The bladed half of a backward-curved fan wheel. Heights are from its underside.

- Turns clockwise, seen from the inlet above, at 2,560 rpm; 0.3 N m, 10 N of thrust upward.
- Drive: a steel ring, 94.4 mm outside, 91.9 mm bore, from height 12.5 to 24.5, to be held for good. The ring is pressed on a 92 mm rotor until this part's underside meets a collar of radius 48.
- The rotor's body has radius 46.5 at height 0, 46.3 at 10.5 and at most 46 from there up.
- Cover ring, PA6-GF30, 2.8 mm thick: its inner face lies at height 49.5 at radius 112.5 and rises inward at 6° to a mouth of 155 mm. It must be joined to the blades and can be grooved for them.
- Air: 950 m³/h or more; condensate may collect.
- 50,000 a year.

PA6-GF30 is light and stiff, and welds to the cover ring. Spinning stress is low. Round the rim it is about 1,360 × 30² = 1.2 MPa. The blades bend outward between plate and cover, most at the tail, which is 47 mm tall, 3 mm thick at the root and 2.5 mm on average: its own mass loads it with 1,360 × 0.0025 × 268² × 0.11 = 27 kPa, so its root sees about 0.75 × 0.027 × (47 / 3)² = 5 MPa. Even moist, the plastic bears some 100 MPa. The wheel is moulded round the steel ring, with a ledge below and a lip above, so the ring can't slip out.

Six blades stand on a 2.5 mm plate. Each is a single arc from radius 64 to 111, leaving at about 24° to the rim and trailing the rotation. They stand upright with 0.65° of draft, so the mould opens straight. Thickness falls from 4.3 mm at the nose to 3 mm at the tail, with 1 mm root fillets. The noses are round and sweep back as they rise, which opens the way in from the mouth.

Blade tops follow the cover's inner face. Each carries a weld tongue 1.4 mm wide, 1.7 mm high and about 60 mm long, moulded 0.25 mm wider to melt in, with a narrower tip that finds the groove. Four 2.5 mm holes drain the plate.

The model, in CadQuery:

```python
"""Wheel."""

from math import cos, radians, sin, tan
import cadquery as cq

WHEEL_R, INLET_R = 112.5, 77.5
PLATE_T, OUTLET_W = 2.5, 47
SHROUD_T, SHROUD_H, SHROUD_SLOPE, THROAT_R = 2.8, 17.5, 6, 12
BLADES, BLADE_ANGLE = 6, 26.5
CAMBER = [(64.4, -2), (91.4, 28), (110.6, 48.8)]  # radius and angle of a blade's nose, middle and tail
NOSE_T, TAIL_T, BLADE_DRAFT = 4.3, 3, 0.65
NOSE_SWEEP, NOSE_RISE = 28, 66  # half axes of the ellipse along which the nose sweeps back
TONGUE_W, TONGUE_H, TONGUE_SPAN = 1.4, 1.7, (0.3, 0.96)  # weld tongue along each blade's top, as welded
MARK_ANGLE = 34
HUB_R, HUB_H, HUB_LIP_R, HUB_RING_R, HUB_RING_Z, HUB_RING_H = 48.8, 26, 46.3, 47.2, 12.5, 12
DRAINS, DRAIN_R, DRAIN_D = 4, 52.5, 2.5
ROTOR_R = 46


def under_shroud():
    """The air passage, from the back plate up to the shroud's inner face."""
    rise = (WHEEL_R - INLET_R) * tan(radians(SHROUD_SLOPE))
    points = [(WHEEL_R, 0), (INLET_R + 0.3, rise), (INLET_R, SHROUD_H), (0, SHROUD_H), (0, -OUTLET_W), (WHEEL_R, -OUTLET_W)]
    profile = cq.Wire.makePolygon([cq.Vector(x, 0, z) for x, z in points], close=True)
    throat = cq.selectors.NearestToPointSelector((INLET_R + 0.3, 0, rise)).filter(profile.Vertices())
    profile = profile.fillet2D(THROAT_R + SHROUD_T, throat)
    return cq.Workplane("XZ").add(profile).toPending().revolve(360, (0, 0), (0, 1))


def camber():
    return cq.Edge.makeThreePointArc(*(cq.Vector(r * cos(radians(a)), r * sin(radians(a)), 0) for r, a in CAMBER))


def flanks(stations):
    """Points on either side of the camber line, from stations of (fraction of its length, half width)."""
    line = camber()
    return [
        [line.positionAt(u) + line.tangentAt(u).cross(cq.Vector(0, 0, 1)) * (side * half) for u, half in stations]
        for side in (1, -1)
    ]


def all_round(body):
    """One copy of the body for each blade."""
    return cq.Workplane().polarArray(0, BLADE_ANGLE, 360, BLADES).eachpoint(lambda loc: body.val().moved(loc))


def blade():
    """A backward-curved blade with a round, swept nose, before it is trimmed to the shroud."""
    line = camber()
    front, back = flanks([(0, NOSE_T / 2), (0.5, (NOSE_T + TAIL_T) / 4), (1, TAIL_T / 2)])
    outline = cq.Wire.assembleEdges([
        cq.Edge.makeThreePointArc(*front),
        cq.Edge.makeLine(front[2], back[2]),
        cq.Edge.makeThreePointArc(*back[::-1]),
        cq.Edge.makeLine(back[0], front[0]),
    ])
    tail = sorted(outline.Vertices(), key=lambda v: v.Center().y)[2:]
    outline = outline.fillet2D(0.4 * TAIL_T, tail)
    body = cq.Workplane().add(outline).toPending().extrude(NOSE_RISE - 1.5, taper=BLADE_DRAFT)

    sections = []
    for angle in range(-10, 81, 10):
        z, u = NOSE_RISE * sin(radians(angle)), (NOSE_T + NOSE_SWEEP * (1 - cos(radians(angle)))) / line.Length()
        r = NOSE_T / 2 + 0.05 - z * tan(radians(BLADE_DRAFT))
        plane = cq.Plane(line.positionAt(u) + cq.Vector(0, 0, z), line.tangentAt(u), (0, 0, 1))
        sections.append(
            cq.Workplane(plane)
            .moveTo(0, r)
            .threePointArc((-r, 0), (0, -r))
            .lineTo(0, -10)
            .lineTo(-NOSE_SWEEP - 5, -10)
            .lineTo(-NOSE_SWEEP - 5, 10)
            .lineTo(0, 10)
            .close()
            .val()
        )
    return body.cut(cq.Workplane(obj=cq.Solid.makeLoft(sections)))


def tongues(width, height):
    """Strips along the blade tops that reach evenly into the shroud, from the plane of its rim."""
    line = camber()
    start, end = TONGUE_SPAN
    front, back = flanks([(u, width / 2) for u in (start, (start + end) / 2, end)])
    strip = (
        cq.Workplane()
        .moveTo(front[0].x, front[0].y)
        .threePointArc(front[1], front[2])
        .threePointArc(line.positionAt(end) + line.tangentAt(end) * (width / 2), back[2])
        .threePointArc(back[1], back[0])
        .threePointArc(line.positionAt(start) - line.tangentAt(start) * (width / 2), front[0])
        .close()
        .extrude(SHROUD_H)
    )
    return all_round(strip).intersect(under_shroud().translate((0, 0, height)))


ring_top = HUB_RING_Z + HUB_RING_H
rim = (0, 0, PLATE_T + OUTLET_W)

# back plate and hub
plate = (
    cq.Workplane("XZ")
    .polyline([
        (ROTOR_R + 0.8, 0), (WHEEL_R, 0), (WHEEL_R - 0.1, PLATE_T), (HUB_R + 0.5, PLATE_T), (HUB_R, HUB_H), (HUB_LIP_R + 0.1, HUB_H),
        (HUB_LIP_R, ring_top), (HUB_RING_R, ring_top), (HUB_RING_R, HUB_RING_Z), (ROTOR_R + 0.5, HUB_RING_Z),
    ])
    .close()
    .revolve(360, (0, 0), (0, 1))
)

wheel = (
    all_round(blade())
    .intersect(under_shroud().translate(rim))
    .union(tongues(TONGUE_W, TONGUE_H).translate(rim))
    .union(plate)
)

roots = wheel.faces("+Z").faces("<Z").val().innerWires()
wheel = wheel.newObject([edge for wire in roots for edge in wire.Edges()]).fillet(1)

drains = cq.Workplane().polarArray(DRAIN_R, MARK_ANGLE, 360, DRAINS).circle(DRAIN_D / 2).extrude(PLATE_T)
result = wheel.cut(drains)
```
